- The part ties the two legs of a castor fork together and hangs them on the swivel stem.
- Datum: the stem's axis, level with the tops of the legs.
- Legs: 3 mm steel plates with their inner faces 21 mm to each side of the datum. Each is 34 mm wide over its top 14 mm.
- Stem: 12 mm in diameter. A hexagon head, 19 mm across flats and 6 mm thick, clamps from below against a 17 mm collar above.
- Wheel: 152 mm in diameter; its axle is 42 mm behind the datum and 87 mm below.
- Worst load: 700 N up and 170 N rearward at the axle, together 44 N m about the datum.
- The workshop's press brake cannot fold a U this deep.
- Three a year, for indoor use.

Since the fork cannot be folded, a flat plate is welded between the legs. It is 42 mm long to fill the gap and 34 mm wide like the legs, so the welds run their full width.

The 44 N m reaches the legs by twisting each half of the plate with 22 N m. At 6 mm the shear stress is 3.3 × 22,000 / (34 × 6²) = 59 MPa. At 3 mm, like the legs, it would be about 227 MPa, past the 205 MPa at which S355 yields in shear.

The hole is 12.3 mm: the stem is held by clamping, so a loose fit does no harm and leaves room for plating. Below the plate, the stem's head still clears the tyre by about 5 mm.

The outline and hole are laser-cut in one go. The fork is chromed after welding.

The part in build123d (millimetres):

```python
"""Fork crown. Its origin is on the stem's axis in the plate's underside, 6 mm below the datum."""

from functools import cache
from build123d import *

STEM_BEARING = (12, 28, 8, 17.1)
FORK_GAP = 42
CROWN_W = 34
CROWN_T = 6  # welded between the legs, as the brake bends no U this deep
CROWN_HOLE = STEM_BEARING[0] + 0.3
BATTEN = 25
ON_FLOOR = (Align.CENTER, Align.CENTER, Align.MIN)
CUT = Mode.SUBTRACT


def block(length, width, z0, z1, *spots, mode=Mode.ADD):
    with Locations(*[(x, y, z0) for x, y in spots or [(0, 0)]]):
        Box(length, width, z1 - z0, align=ON_FLOOR, mode=mode)


def holes(d, *spots):
    """Through holes along z."""
    if spots:
        with Locations(*spots):
            Cylinder(d / 2, 2 * BATTEN, mode=CUT)


@cache
def make_fork_crown():
    with BuildPart() as crown:
        block(CROWN_W, FORK_GAP, 0, CROWN_T)
        holes(CROWN_HOLE, (0, 0))
    return crown.part


result = make_fork_crown()
```
